Behind each floating side plate of a gear pump, a seal must part mineral oil at up to 200 bar from oil at suction pressure, at up to 80 °C. It lies in a groove 4.5 mm wide and 3 mm deep in the plate's back, and the flat cover opposite stands 0 to 0.6 mm off as the plate floats. The groove's centre line follows a 22.5 mm radius round two shafts 52 mm apart, dips between them to 4 mm from the line of centres on the pressure side, and ends at the plate's rim on the suction side, 21 mm either side of the middle. The rim is 60.65 mm in diameter round each shaft. A nylon strip, 1.3 mm wide and 2 mm high, runs along the groove's low-pressure wall and must be held up against the cover to close the gap. Four go into each pump, 12,000 a year.

The gap changes by 0.6 mm, so the seal has to be tall enough to stay squeezed when it is widest. At 4.1 mm high it is squeezed by 12% then, and by 27% when the plate touches the cover.

Its section is an L. The upright, 1.6 mm wide, does the sealing. A ledge 1.6 mm high on the low-pressure side carries the nylon strip: 1.6 + 2 = 3.6 mm, which just reaches the cover at the widest gap. When the gap closes, the ledge gives.

Rubber needs room to bulge. Seal and strip fill 11.2 of the groove's 13.5 mm² with the gap shut, or 83%, and the free space on the pressure side lets oil in along the upright.

NBR suits mineral oil. The piece is compression moulded and parted half way up the ledge, so no flash lies on a sealing face.

The model, in build123d:

```python
"""Plate seal. Its ledge lifts the backup strip against the cover, across the gap behind the plate."""

from math import acos, degrees, sqrt
from build123d import *

CENTRES = 52
TIP_D = 60.65
IDLER_X = CENTRES / 2
PLATE_D = TIP_D
WAIST_R = 6
SEAL_LINE_R, SEAL_BRIDGE_R, SEAL_BEND_R, SEAL_WRAP = 22.5, 5, 5, 90
BACKUP_BAND = (-2.2, -0.9)
RUBBER_BAND, RUBBER_H, LEDGE_H = (BACKUP_BAND[1], 0.7), 4.1, 1.6  # it stays squeezed over the whole float of gears and plates


def polar(r, angle):
    return Vector(r, 0).rotate(Axis.Z, angle)


def plate_outline():
    wrap = 180 - degrees(acos(IDLER_X / (PLATE_D / 2 + WAIST_R)))
    with BuildSketch() as section:
        with BuildLine():
            rim = CenterArc((IDLER_X, 0), PLATE_D / 2, -wrap, 2 * wrap)
            for end, side in ((rim @ 0, -1), (rim @ 1, 1)):
                RadiusArc(end, (-end.X, end.Y), side * WAIST_R)
            mirror(rim, about=Plane.YZ)
        make_face()
    return section.sketch


def seal_line(offset):
    """The 3 that parts outlet pressure from suction behind a side plate; a positive offset lies on the pressure side."""
    axis = Vector(IDLER_X, 0)
    bridge = Vector(0, -sqrt((SEAL_LINE_R + SEAL_BRIDGE_R) ** 2 - IDLER_X ** 2))
    r = SEAL_LINE_R + offset
    with BuildLine() as line:
        middle = TangentArc(bridge + (0, SEAL_BRIDGE_R - offset), axis + (bridge - axis).normalized() * r, tangent=(1, 0))
        wrap = TangentArc(middle @ 1, axis + polar(r, SEAL_WRAP), tangent=middle % 1)
        bend = JernArc(wrap @ 1, wrap % 1, SEAL_BEND_R - offset, -90)
        PolarLine(bend @ 1, PLATE_D / 2 - SEAL_LINE_R, SEAL_WRAP)
        mirror(about=Plane.YZ)
    return line.wire()


def seal_band(band):
    """The strip between two offsets of the seal line, out to the plate's rim."""
    inner, outer = (seal_line(offset) for offset in band)
    with BuildSketch() as strip:
        with BuildLine():
            add([inner, outer])
            for a, b in zip(*(sorted((side @ 0, side @ 1), key=lambda v: v.X) for side in (inner, outer))):
                Line(a, b)
        make_face()
        add(plate_outline(), mode=Mode.INTERSECT)
    return strip.sketch


with BuildPart() as seal:
    extrude(seal_band((BACKUP_BAND[0], RUBBER_BAND[1])), LEDGE_H)
    extrude(seal_band(RUBBER_BAND), RUBBER_H)

result = seal.part
```
